A floor robot's bumper has a sunk ledge along its top front edge. I want an accent strip in it that hides the ledge and survives scraping under furniture.

Take the centre of the bumper's ring as datum, with z 0 on the ledge's floor. The floor runs from radius 162 to a wall at radius 168.2, which stands 3.5 mm high. The ledge ends at x ±100.

Inside the ring lies a fixed lid of radius 159.5, centred 2 mm behind the datum. The bumper, and the strip with it, moves back 4 mm in a collision and must not touch the lid. The strip carries no load but knocks and fingernails. Indoor use, with wet cloths and household cleaner. 200,000 a year.

The strip is an arc, 4.5 mm wide and 2.5 mm high, moulded in PC because it is long, thin and exposed to knocks.

Its inner edge lies at radius 162.3. With the bumper pushed back 4 mm, 0.8 mm remains to the lid at the nose, where the two come closest. Its outer edge stops at 166.8, which leaves a 1.4 mm shadow line before the ledge's wall and keeps it off the root of that wall. Each end stops 0.4 mm short of the ledge's end, so length variations do not show as a bulge.

The top stays 1 mm below the wall, which meets furniture first. Both upper edges are bevelled, so a nail finds less to lift. The flat underside gives the adhesive its full width, and a plain open and shut mould forms the section.

The model, in OpenSCAD:

```openscad
// Front trim. The centre of the bumper's ring lies at x 0, y 11 here, and the ledge's floor at z 88.2; y points to the front.

$fn = 720;

WALL = 2;
deck_z = 86;
top_z = 93;
bumper_y = 11;
lip_r = 162;
trim_x = 100;
tab_z = deck_z + 0.2;

module box(x0, x1, y0, y1, z0, z1) {
    translate([x0, y0, z0])
        cube([x1 - x0, y1 - y0, z1 - z0]);
}

// The (r, z) profile revolved about z.
module turned(profile) {
    rotate_extrude()
        polygon(profile);
}

z = tab_z + WALL;

intersection() {
    translate([0, bumper_y, 0])
        turned([
            [lip_r + 0.3, z],
            [166.8, z],
            [166.7, z + 1.8],
            [166, z + 2.5],
            [lip_r + 1.1, z + 2.5],
            [lip_r + 0.4, z + 1.8]
        ]);
    box(-trim_x + 0.4, trim_x - 0.4, 100, 200, deck_z, top_z);
}
```
